Two moulded covers close the sides of a robot's elbow, and each needs a seal against dust between its rim and a flat metal face.

- Rim outline: an arc of radius 51 about the joint axis and one of radius 52 about the motor axis, 140.95 mm apart, joined by hollow arcs of radius 300. The rim is 2.5 mm wide.
- Six M4 screws: 46.5 mm from the joint axis at 0° and ±87°, and 47 mm from the motor axis at 94°, 180° and 266°, from the line between the axes.
- At each screw the cover stands on a hard pad 0.7 mm high and 6.9 mm wide, which runs outward to the rim's outer edge. Round the pad, a boss 11.2 mm across ends level with the rim.
- The seal must be unbroken. IP40, indoors; covers come off for service.
- 600 a year.

The pads fix the gap at 0.7 mm, so the seal is cut from 1 mm closed-cell foam rubber, which is then squeezed by 30% whatever the fitter does with the screws. A laser cuts it from sheet with no tool to pay for.

The strip follows the rim and is 4 mm wide, so the 2.5 mm rim lies wholly on it with 1.5 mm to spare inside.

The pads run out to the rim's outer edge and would cut a plain ring in six places. So the strip passes inside each screw, on an arc of 6.95 mm radius about it. A notch 7.5 mm wide, open to the outside, clears the pad by 0.3 mm on each side. Round the notch 3.2 mm of foam is left. The cover's boss reaches 5.6 mm from the screw and so presses on the inner 1.85 mm of it, which keeps the seal line closed.

CAD program (CadQuery, mm):

```python
"""Elbow gasket."""

import math
import cadquery as cq

CLEARANCE = {3: 3.4, 4: 4.5, 5: 5.5, 6: 6.6, 10: 12}


def polar(r, angle):
    return r * math.cos(math.radians(angle)), r * math.sin(math.radians(angle))


class Belt:
    """HTD belt about its driven pulley, with the motor's pulley along +x."""

    def __init__(self, pitch, teeth, driven, driver):
        self.pitch = pitch
        self.teeth = teeth
        self.driven = driven
        self.driver = driver

    @property
    def radii(self):
        return [n * self.pitch / math.tau for n in (self.driven, self.driver)]

    @property
    def centres(self):
        (r1, r2), c = self.radii, self.teeth * self.pitch / 3
        for _ in range(20):
            a = math.asin((r1 - r2) / c)
            c = (self.teeth * self.pitch - r1 * (math.pi + 2 * a) - r2 * (math.pi - 2 * a)) / (2 * math.cos(a))
        return c


J3_BELT = Belt(3, 130, 40, 32)
GASKET_SHEET, PAD_WALL = 1, 1.2  # foam as cut; a cover stands on a pad round each screw, which sets the squeeze


class Cover:
    def __init__(self, screw, screws):
        self.screw = screw
        self.screws = screws  # x, y, and the direction in which each one's notch opens


def lobe_screws(x, r, *angles):
    return tuple((x + polar(r, a)[0], polar(r, a)[1], a) for a in angles)


ELBOW_LOBES = (52, 51, J3_BELT.centres, 300)
ELBOW_COVER = Cover(4, lobe_screws(0, 46.5, -87, 0, 87) + lobe_screws(-J3_BELT.centres, 47, 94, 180, 266))


def lobed(lobes, grow=0):
    """Two lobes and a hollow waist; the joint's lobe is at the origin, the motor's on -x."""
    r1, r2, length, waist = lobes[0] + grow, lobes[1] + grow, lobes[2], lobes[3] - grow
    along = ((r1 + waist) ** 2 - (r2 + waist) ** 2 + length**2) / (2 * length)
    motor = cq.Vector(-length, 0)
    centre = cq.Vector(along - length, math.sqrt((r1 + waist) ** 2 - along**2))
    a, b = motor + (centre - motor).normalized() * r1, centre.normalized() * r2
    return (
        cq.Workplane("XY")
        .moveTo(b.x, -b.y)
        .threePointArc((r2, 0), (b.x, b.y))
        .threePointArc((centre.x, centre.y - waist), (a.x, a.y))
        .threePointArc((-length - r1, 0), (a.x, -a.y))
        .threePointArc((centre.x, waist - centre.y), (b.x, -b.y))
        .close()
    )


def elbow_outline(grow=0):
    return lobed(ELBOW_LOBES, grow)


def screw_pads(cover, grow=0):
    """Round each screw and out past the rim."""
    width = CLEARANCE[cover.screw] + 2 * (PAD_WALL + grow)
    pads = cq.Workplane("XY")
    for x, y, a in cover.screws:
        dx, dy = polar(6, a)
        pads = pads.moveTo(x + dx, y + dy).slot2D(12 + width, width, a)
    return pads


outline = elbow_outline
cover = ELBOW_COVER

bosses = (
    cq.Workplane("XY")
    .pushPoints([s[:2] for s in cover.screws])
    .circle(CLEARANCE[cover.screw] / 2 + PAD_WALL + 3.5)
    .extrude(GASKET_SHEET)
)

seal = (
    outline().extrude(GASKET_SHEET)
    .cut(outline(-4).extrude(GASKET_SHEET))
    .union(bosses)
    .cut(screw_pads(cover, 0.3).extrude(GASKET_SHEET))
    .intersect(outline().extrude(GASKET_SHEET))
)

result = seal
```
